Inside a tow-pin unit, the lower end of the pin's guide barrel needs sideways support. The same cross-member steadies two guide rods and backs the buffers that end the pin's stroke.

Datum: pin axis and the member's underside.
- Barrel: 43.95 mm in diameter, passing down through the member; up to 3.9 kN sideways from any direction.
- Side plates: inner faces at y = ±45, with holes for M6 screws at x = -27.5, 0 and 27.5, 6 mm above the datum.
- Rods: 8 mm, at (-16, ±30), ending 4.5 mm above the datum, with an M4 thread in each end.
- Buffers: rings of 20 mm round the rods, about 2 kN together when the pin snaps up.
- Room: a crank's roller passes at x = -35.8; keep within x = 38 on the other side, and within 15 mm of height.
- Mass counts, as the vehicle carries it.

Make 500 a year.

At 12 mm thick, the member sees a bearing pressure of 3,900 / (44 x 12) = 7 MPa from the barrel. Bending counts for more: a push along x falls on the strip beside the bore, 12 mm wide and 12 mm thick. As a beam of 44 mm with fixed ends and the load at its middle, it sees (3,900 x 44 / 8) / (12 x 12² / 6) = 74 MPa. 6061-T6 yields at about 240 MPa, so strength is no issue, and it saves two thirds of steel's weight.

The M6 threads in the edges set the thickness: 12 mm leaves 3 mm of metal on each side. They are 14 mm deep, and the drilled holes end at least 5 mm short of the barrel's bore.

The block is 68 x 90 mm. Its length leaves 1.8 mm to the passing roller. It is laser-cut, and the edges that meet the side plates are milled.

The barrel's 44 mm seat and the rods' pockets, 8.1 mm wide and 4.5 mm deep, are cut in one set-up, so the rods stand true to the pin. Each pocket continues as a 4.5 mm hole for an M4 screw from above. The flat underside round the pockets backs the buffers. The aluminium stays bare.

CAD program (OpenSCAD, mm):

```openscad
// Bridge. Steadies the lower end of the pin's guide barrel and the guide rods' upper ends, and backs the buffers.

$fn = 96;

CORE = 5;       // M6
CLEAR = 4.5;    // M4
TAP_RUN = 2.5;  // a blind hole is drilled this much deeper than it is tapped
DRILL_POINT = 118;
EDGE = 0.4;     // broken edges
BOX_W = 106;
PLATE_T = 8;
INNER_W = BOX_W - 2 * PLATE_T;
BARREL_D = 44;
BRIDGE_SCREW_XS = [-27.5, 0, 27.5];
BRIDGE_L = 68;
BRIDGE_T = 12;
BRIDGE_TAP = 14;
ROD_D = 8;
RODS = [[-16, -30], [-16, 30]];
ROD_PLAY = 0.1;
BRIDGE_POCKET = 4.5;
eps = 0.01;

function point_length(d) = d / 2 / tan(DRILL_POINT / 2);

// A round body from its half section, as [diameter, z].
module turned(profile) {
    rotate_extrude()
        polygon([for (p = profile) [p[0] / 2, p[1]]]);
}

module tapped_hole(size, core, depth, run = TAP_RUN) {
    drilled = depth + run;
    turned([
        [0, eps], [size, eps], [size, -depth], [core, -depth],
        [core, -drilled], [0, -drilled - point_length(core)]
    ]);
}

// A plate with the edges of its two faces broken.
module plate(l, w, t) {
    hull() {
        translate([-l / 2, -w / 2, EDGE])
            cube([l, w, t - 2 * EDGE]);
        translate([-l / 2 + EDGE, -w / 2 + EDGE, 0])
            cube([l - 2 * EDGE, w - 2 * EDGE, t]);
    }
}

module barrel_hole() {
    mouth = BARREL_D + 2 * (EDGE + eps);
    turned([
        [0, -eps], [mouth, -eps], [BARREL_D, EDGE],
        [BARREL_D, BRIDGE_T - EDGE], [mouth, BRIDGE_T + eps], [0, BRIDGE_T + eps]
    ], $fn = 192);
}

// A pocket for the rod's end, with a clearance hole for its screw.
module rod_hole() {
    d = ROD_D + ROD_PLAY;
    turned([
        [0, -eps], [d + 2 * (EDGE + eps), -eps], [d, EDGE], [d, BRIDGE_POCKET],
        [CLEAR, BRIDGE_POCKET], [CLEAR, BRIDGE_T + eps], [0, BRIDGE_T + eps]
    ]);
}

difference() {
    plate(BRIDGE_L, INNER_W, BRIDGE_T);
    barrel_hole();
    for (at = RODS)
        translate(at)
            rod_hole();
    for (s = [-1, 1], x = BRIDGE_SCREW_XS)
        translate([x, s * INNER_W / 2, BRIDGE_T / 2])
            rotate([-90 * s, 0, 0])
                tapped_hole(6, CORE, BRIDGE_TAP);
}
```
